- **Function:** the seat for a rescue buoy on a submersible's deck. It stays behind when the buoy is released, and holds the lower end of the buoy's line.
- **Datum:** the buoy's vertical axis, at the part's underside.
- **Below:** a release unit with a flat shoulder 40 mm across and an M16 stud rising through the part. The deck lies 10 mm lower.
- **Above:** an M16 nut on a 30 mm washer clamps the part to the shoulder. The buoy's flat base is 420 mm across. A recess in it, 64 mm wide, surrounds the nut and must fill with water as the craft dives; a 5 mm hole up through the buoy vents it. Further out, from 80 to 185 mm from the axis, a well 36 mm deep in the base holds the coiled line, 2 mm thick, whose lower end is tied to the part.
- **Load:** buoy and line, about 8 kg in air.
- **Exposure:** sea water, sun and spray.
- **Number:** 1 a year.

A flat disc is enough, because the buoy's base is flat and the release unit supports it at the centre. It is laser cut from 10 mm 5052 aluminium and painted. A folded rim would stiffen a thinner sheet, but it could catch the buoy as it leaves.

The disc is 464 mm across, 22 mm wider than the buoy all round, so the buoy's lower edge is protected. A 17.5 mm hole passes the stud.

Four 10 mm holes on a 26 mm radius let water into the recess. They have little room: they begin 21 mm from the axis, just outside the 20 mm shoulder below, and end at 31 mm, just inside the recess's 32 mm. There they also clear the washer. Nothing covers them from either side, and the air leaves through the buoy's vent, so the space round the release floods freely.

Two 6 mm holes under the well, 100 mm from the axis and 20 mm apart, hold the line: it passes down through one and up through the other, and is tied in the well. Without them it would have nowhere to be tied, because the buoy's flat base shuts the well off from the flood holes, and an untied buoy would drift away from the craft. The 10 mm over the deck leave room for the loop of 2 mm line below. The edges of both holes are rounded to a radius of 2 mm, above and below, before the disc is painted, so that they don't chafe the line.

The part in FreeCAD (millimetres):

```python
"""Buoy tray."""

import math

import FreeCAD as App
import Part
from FreeCAD import Vector

CLEAR = {3: 3.4, 4: 4.5, 5: 5.5, 6: 6.6, 8: 9, 10: 11, 12: 13.5, 16: 17.5}
BUOY_R = 210
BUOY_TRAY_T = 10
BUOY_FLOOD_R = 26
BUOY_TIE, BUOY_TIE_EDGE = (100, 10, 6), 2  # the holes that the line is tied through: place, half spacing and size; the radius of their edges


def polar(r, angle, z=0):
    return Vector(r * math.cos(math.radians(angle)), r * math.sin(math.radians(angle)), z)


def circle_of(r, count, z, first=0):
    return [polar(r, first + 360 * k / count, z) for k in range(count)]


def round_holes(points, d):
    return [Part.makeCylinder(d / 2, BUOY_TRAY_T, p) for p in points]


holes = round_holes([Vector(0, 0, 0)], CLEAR[16])
holes += round_holes(circle_of(BUOY_FLOOD_R, 4, 0), 10)
holes += round_holes([Vector(BUOY_TIE[0], s * BUOY_TIE[1], 0) for s in (-1, 1)], BUOY_TIE[2])

part = Part.makeCylinder(BUOY_R + 22, BUOY_TRAY_T).cut(holes)

# the smallest holes are the line's
tie_edges = [
    e for e in part.Edges
    if isinstance(e.Curve, Part.Circle) and abs(e.Curve.Radius - BUOY_TIE[2] / 2) < 1e-6
]
part = part.makeFillet(BUOY_TIE_EDGE, tie_edges)

result = part
Part.show(result)
```
